At the top of a flowmeter's hollow stem, this piece carries the electronics head, lets it turn, and holds back gas if the probe below ever leaks. Heights marked H are from the head's underside.

- Stem: 22 mm outside, 12 bore, with a spigot 17.9 x 4 to be welded in.
- Head: bore 24 for 12 mm, then 23 to 21 mm deep. It must stand square and turn 90° each way.
- The head brings an M4 cone-point screw at H 4, which must lock it and pull it down, and a 3 mm stop pin at H 8.3 reaching to 9.8 mm from the axis.
- An O-ring 20 x 1.5 keeps out water, above screw and pin.
- A 2.2 mm bundle of leads passes through, potted in epoxy that must hold 24 bar.
- 2,000 a year.

Everything except the stop and the spanner flats is round, so it is turned from 32 mm hexagon bar in 304, which welds to the stem. The flats stay on the lowest 14.5 mm and give a spanner a hold.

The head stands on a 28 mm collar and turns on a 23.94 mm spigot, 0.06 mm under its bore. At the screw's height a dovetail is cut to 20.5 mm. The cone bears on its 45° flank, so tightening draws the head down on the collar. The O-ring's groove is 20.6 mm across in the 23 bore, a squeeze of 20%.

The stop slot is 3.3 mm wide and runs half way round. Two drilled holes end it, so the cutter runs out in them and the pin meets a round seat.

Inside, the potting room is a cone, 15 mm at the gas end and 12 mm above, so pressure wedges the epoxy tighter. At 24 bar it carries 424 N over about 513 mm² of wall, or 0.8 MPa.

CAD program (FreeCAD, mm):

```python
"""Coupling, upright, with z = 0 at its foot on the stem; the head's underside, H 0, is at z = COLLAR_Z, 17 mm up."""

from math import cos, radians, sin, tan

import FreeCAD as App
import Part
from FreeCAD import Vector

STEM_BORE = 12
SOCKET_L = 4
HEX_AF, HEX_H = 32, 14.5
NECK_GAP = 2.5
NECK_POT_D = 15
NECK_POT_H = 12
COLLAR_D, NECK_BORE, NECK_BORE_L, NECK_PLAY = 28, 24, 12, 0.06
NOSE_BORE = 23
NOSE_L = 17
NOSE_PLAY = 0.15
NECK_GROOVE_D = 20.6
NECK_GROOVE_W = 2
NECK_GROOVE_Z = 13.5
SET_Z = 4
DOVETAIL_D, DOVETAIL_Z = 20.5, 2  # the set screw's cone bears on its 45 degree flank and draws the head down
STOP_Z = 8.3
STOP_FLOOR_R = 9.3
STOP_W = 3.3
STOP_CUTTER, STOP_SWEEP, STOP_END_D = 12, 74, 3.2  # the slot's cutter runs out in the two drilled holes that end it
PROBE_D = 18
COLLAR_Z = HEX_H + NECK_GAP
ORIGIN, Y, Z = Vector(0, 0, 0), Vector(0, 1, 0), Vector(0, 0, 1)


def lean(length, angle):
    return length * tan(radians(angle))


def point(d):
    """Length of a 118 degree drill's point."""
    return lean(d / 2, 31)


def polar(r, angle):
    return Vector(r * cos(radians(angle)), r * sin(radians(angle)), 0)


def turned(*corners):
    """A round piece from the corners (diameter, z) of its half section."""
    points = [Vector(d / 2, 0, z) for d, z in corners]
    return Part.Face(Part.makePolygon(points + points[:1])).revolve(ORIGIN, Z, 360)


def ring(outside, inside, height):
    return Part.makeCylinder(outside / 2, height).cut(Part.makeCylinder(inside / 2, height))


def drilled(d, depth):
    """The room of a blind drilled hole, down from z = 0."""
    return turned((0, 0), (d, 0), (d, -depth), (0, -depth - point(d)))


def hexagon(af, height):
    """A length of hexagon bar, its corners chamfered at 30 degrees."""
    drop = lean(0.1 * af, 30)
    corners = [polar(af / 2 / cos(radians(30)), 60 * i) for i in range(6)]
    bar = Part.Face(Part.makePolygon(corners + corners[:1])).extrude(Vector(0, 0, height))
    return bar.common(turned((0, 0), (af - 0.5, 0), (1.2 * af - 0.5, drop), (1.2 * af - 0.5, height - drop), (af - 0.5, height), (0, height)))


def arc_slot(r, start, end, width):
    """Face of a round-ended slot along an arc about the origin."""
    w = width / 2
    middle = (start + end) / 2
    return Part.Face(Part.Wire([
        Part.Arc(polar(r + w, start), polar(r + w, middle), polar(r + w, end)).toShape(),
        Part.Arc(polar(r + w, end), polar(r, end) + polar(w, end + 90), polar(r - w, end)).toShape(),
        Part.Arc(polar(r - w, end), polar(r - w, middle), polar(r - w, start)).toShape(),
        Part.Arc(polar(r - w, start), polar(r, start) + polar(w, start - 90), polar(r + w, start)).toShape(),
    ]))


spigot, nose = NECK_BORE - NECK_PLAY, NOSE_BORE - NOSE_PLAY
swivel = [(0, -NECK_GAP), (COLLAR_D, -NECK_GAP), (COLLAR_D, 0), (spigot, 0), (spigot, DOVETAIL_Z), (DOVETAIL_D, DOVETAIL_Z), (DOVETAIL_D, SET_Z),
          (spigot, SET_Z + (spigot - DOVETAIL_D) / 2), (spigot, NECK_BORE_L - 0.5), (nose, NECK_BORE_L), (nose, NOSE_L), (0, NOSE_L)]
coupling = hexagon(HEX_AF, HEX_H).fuse(turned(*[(d, COLLAR_Z + z) for d, z in swivel])).removeSplitter()
coupling = coupling.cut(ring(NECK_BORE, NECK_GROOVE_D, NECK_GROOVE_W).translated(Vector(0, 0, COLLAR_Z + NECK_GROOVE_Z)))

stop = arc_slot(STOP_FLOOR_R + STOP_CUTTER / 2, 90 - STOP_SWEEP, 90 + STOP_SWEEP, STOP_CUTTER)
stop = stop.extrude(Vector(0, 0, STOP_W)).translated(Vector(0, 0, COLLAR_Z + STOP_Z - STOP_W / 2))
coupling = coupling.cut(stop)
stop_end = drilled(STOP_END_D, NECK_BORE / 2 - STOP_FLOOR_R).rotated(ORIGIN, Y, 90)
stop_end = stop_end.translated(Vector(NECK_BORE / 2, 0, COLLAR_Z + STOP_Z))
coupling = coupling.cut(stop_end).cut(stop_end.rotated(ORIGIN, Z, 180))

coupling = coupling.cut(Part.makeCylinder(STEM_BORE / 2, COLLAR_Z + NOSE_L)).removeSplitter()
top_edges = [e for e in coupling.Edges if e.CenterOfMass.z > COLLAR_Z + NOSE_L - 0.01]
coupling = coupling.makeChamfer(0.6, top_edges)
coupling = coupling.cut(Part.makeCylinder(PROBE_D / 2, SOCKET_L + 0.5))
coupling = coupling.cut(Part.makeCone(NECK_POT_D / 2, STEM_BORE / 2, NECK_POT_H, Vector(0, 0, SOCKET_L)))

result = coupling.removeSplitter()
Part.show(result)
```
